This plate closes the rear end of a 100 x 120 mm box beam on a subsea saw and carries the feed drive beside it. Coordinates are sideways from the beam's centre line and up from its underside. Four M10 bolts enter the beam at (±28, 24) and (±28, 96). The feed screw's axis is at (115, 118); its 6004 bearing, 20 x 42 x 12 mm, must take 2 kN of thrust rearward and hold the screw forward too. A reducer with an 80 mm body and a 39.8 mm pilot mounts on the front face at (115, 33), by four M6 on a 68 mm circle at 45°. A 12 mm gusset meets the rear face, with M6 threads at height 141, at -35, 0 and 35. A chain joins both shafts 7 mm behind the rear face. Twenty a year, for use in sea water.

Thrust, bearing and reducer all hang to one side of the beam, so this is a bracket in bending. The 2 kN pulls the plate off the beam's end, so it bends at the near bolts, 115 - 28 = 87 mm from the screw. In 20 mm aluminium, over a section of (150 - 2 x 11) x 20²/6 = 8,530 mm³, that is 20 MPa, against a yield of about 240 MPa. With 150 x 20³/12 = 100,000 mm⁴ the plate gives 2,000 x 87³/(3 x 69,000 x 100,000) = 0.06 mm at the screw, so it stays stiff.

The bearing sets the thickness: a 3 mm lip behind it takes the rearward thrust, then come 12 mm of bearing and a groove for a retaining ring that holds it forward. The screw passes the lip through a 36 mm hole.

The blank is profile-cut and the bearing seat and reducer pilot are bored in one setting, which keeps the chain's 85 mm centres true. The outline wraps both axes with radii of 42 and 45 mm. The reducer's screws are countersunk in the rear face, as M6 cap heads would leave the chain only 1 mm. The gusset's are sunk from the front.

The part in CadQuery (millimetres):

```python
"""End plate. Flat, as cut: X is sideways from the beam's centre line, Y up from its underside, and z = 0 the rear face."""

import math
import cadquery as cq

PLATE, EDGE_R = 12, 2
Z_UNDER = 68
POST_L = 353
BEAM_H = 120
Z_BASE = Z_UNDER + PLATE
Z_DECK = Z_BASE + POST_L + PLATE
Z_BEAM = Z_DECK + BEAM_H
CLEAR = {6: 6.6, 8: 9, 10: 11, 12: 13.5, 16: 17.5, 20: 21}
SUNK_HEAD = {6: 13.44, 8: 17.92, 10: 22.4, 12: 26.88, 16: 33.6}  # ISO 10642
PLUG_BOLTS = [(y, z) for y in (-28, 28) for z in (24, 96)]
END_T, END_HALF, END_H = 20, 58, 150
GUSSET_Z, GUSSET_SCREWS = 135, (-35, 0, 35)
SCREW_Y = 115
SCREW_Z = Z_BEAM - 2
CHAIN_C = 85  # between the sprockets; the chain would be taut at 85.2
MOTOR_Z = SCREW_Z - CHAIN_C
THRUST_LIP, THRUST_D, THRUST_W, THRUST_GROOVE = 3, 42, 12, (44.5, 1.85)  # bearing 6004 and its DIN 472 ring
REDUCER_PCD = 68
REDUCER_PILOT = 40


def polar(r, angle, about=(0, 0)):
    return about[0] + r * math.cos(math.radians(angle)), about[1] + r * math.sin(math.radians(angle))


GUSSET_HOLES = [(y, GUSSET_Z + PLATE / 2) for y in GUSSET_SCREWS]


def profile(circles):
    """The tangents and arcs round a row of circles; one without a radius is a corner."""
    normals = []
    for (x0, y0, r0), (x1, y1, r1) in zip(circles, circles[1:] + circles[:1]):
        normals.append(math.degrees(math.atan2(y1 - y0, x1 - x0) - math.acos((r0 - r1) / math.hypot(x1 - x0, y1 - y0))))
    x, y, r = circles[0]
    outline = cq.Workplane("XY").moveTo(*polar(r, normals[-1], (x, y)))
    for k, (x, y, r) in enumerate(circles):
        start, end = normals[k - 1], normals[k]
        sweep = (end - start) % 360 if r > 0 else -((start - end) % 360)
        if r:
            outline = outline.threePointArc(polar(r, start + sweep / 2, (x, y)), polar(r, end, (x, y)))
        if k < len(circles) - 1:
            nx, ny, nr = circles[k + 1]
            outline = outline.lineTo(*polar(nr, end, (nx, ny)))
    return outline.close()


def blended(circles, thick=PLATE):
    """A profile-cut plate, its edges rounded over for the powder coat."""
    return profile(circles).extrude(thick).faces("|Z").edges().fillet(EDGE_R)


screw, motor = (SCREW_Y, SCREW_Z - Z_DECK), (SCREW_Y, MOTOR_Z - Z_DECK)
groove_d, groove_w = THRUST_GROOVE
groove = cq.Workplane("XY", origin=(*screw, THRUST_LIP + THRUST_W)).circle(groove_d / 2).extrude(groove_w)

plate = (
    blended([(4 - END_HALF, 4, 4), (70, -20, -20), (*motor, 45), (*screw, 42), (70, END_H + 20, -20), (8 - END_HALF, END_H - 8, 8)], END_T)
    .faces(">Z").workplane(origin=(0, 0, 0))
    .pushPoints(PLUG_BOLTS).hole(CLEAR[10])
    .pushPoints([screw]).cboreHole(36, THRUST_D, END_T - THRUST_LIP)
    .pushPoints([motor]).hole(REDUCER_PILOT)
    .pushPoints(GUSSET_HOLES).cskHole(CLEAR[6], SUNK_HEAD[6], 90)
    .faces("<Z").workplane(origin=(*motor, 0))
    .polarArray(REDUCER_PCD / 2, 45, 360, 4).cskHole(CLEAR[6], SUNK_HEAD[6], 90)
    .cut(groove)
)

result = plate
```
